- An adjustable end stop for the carriage of a syringe pump. The user sets it anywhere along a guide rod with one small tool, from the front.
- Rod: 6 mm, hardened and ground, its axis 11 mm above a deck. Plates on the machine pass over the collar 11 mm above the axis.
- The carriage runs into it and stalls, with up to 540 N from the screw.
- Parked against the fixed block, it must also keep the carriage at least 7.6 mm away, where two flange plates need the room. Beyond that, length is lost stroke; 10 mm is the most.
- It must not mark the rod.
- Needed: 800 a year, two to a pump.

A set screw would mark the rod, so the collar is split and clamps all round. It is 8 mm long, just over the 7.6 mm asked for, and 20 mm in diameter, which clears deck and plates by 1 mm.

A 1 mm slit runs through the bore and leaves a 2.5 mm hinge on the far side. An M3 cap screw crosses it 6.5 mm from the centre, with its head on a milled flat. The head reaches nearly 12 mm from the centre, so it has to face the front, clear of deck and plates. Tightened to 1 N m it pulls about 1.7 kN. From the hinge the screw's lever is 15.25 mm and the bore's 8.75 mm, so each half presses the rod with 2.9 kN. At 0.12 friction that holds 2 × 0.12 × 2.9 kN = 700 N. The hinge takes some of it, so the grip is to be tested.

It is turned and reamed to 6.02 mm from 303 bar; flat, hole and slit are then milled in one set-up.

The model, in FreeCAD:

```python
"""Stop collar. The rod runs along z, with the collar's mid-length at z = 0. The clamp screw comes from -y, on the +x side of the bore."""

import FreeCAD as App
import Part
from FreeCAD import Vector

CLEAR = {3: 3.4, 4: 4.5}
LEAD_IN = 0.3
ROD_BORE = 6.02
COLLAR_D = 20
COLLAR_L = 8
COLLAR_SLIT = 1
COLLAR_HINGE = 2.5
COLLAR_SCREW = 6.5
COLLAR_SEAT = 4.5
COLLAR_STEP = 3.5

collar = Part.makeCylinder(COLLAR_D / 2, COLLAR_L, Vector(0, 0, -COLLAR_L / 2))
collar = collar.makeChamfer(0.5, [e for e in collar.Edges if isinstance(e.Curve, Part.Circle)])

bore = Part.makeCylinder(ROD_BORE / 2, COLLAR_L, Vector(0, 0, -COLLAR_L / 2))
lead_in = Part.makeCone(ROD_BORE / 2, ROD_BORE / 2 + LEAD_IN, LEAD_IN, Vector(0, 0, COLLAR_L / 2 - LEAD_IN))
collar = collar.cut(bore).cut(lead_in)

slit = Part.makeBox(COLLAR_D, COLLAR_SLIT, 2 * COLLAR_L,
                    Vector(COLLAR_HINGE - COLLAR_D / 2, -COLLAR_SLIT / 2, -COLLAR_L))
step = Part.makeBox(COLLAR_D, COLLAR_D, 2 * COLLAR_L,
                    Vector(COLLAR_STEP, -COLLAR_SEAT - COLLAR_D, -COLLAR_L))
collar = collar.cut(slit).cut(step)

clearance = Part.makeCylinder(CLEAR[3] / 2, COLLAR_D, Vector(COLLAR_SCREW, 0, 0), Vector(0, -1, 0))
thread = Part.makeCylinder(3 / 2, COLLAR_D, Vector(COLLAR_SCREW, 0, 0), Vector(0, 1, 0))
collar = collar.cut(clearance).cut(thread)

result = collar
Part.show(result)
```
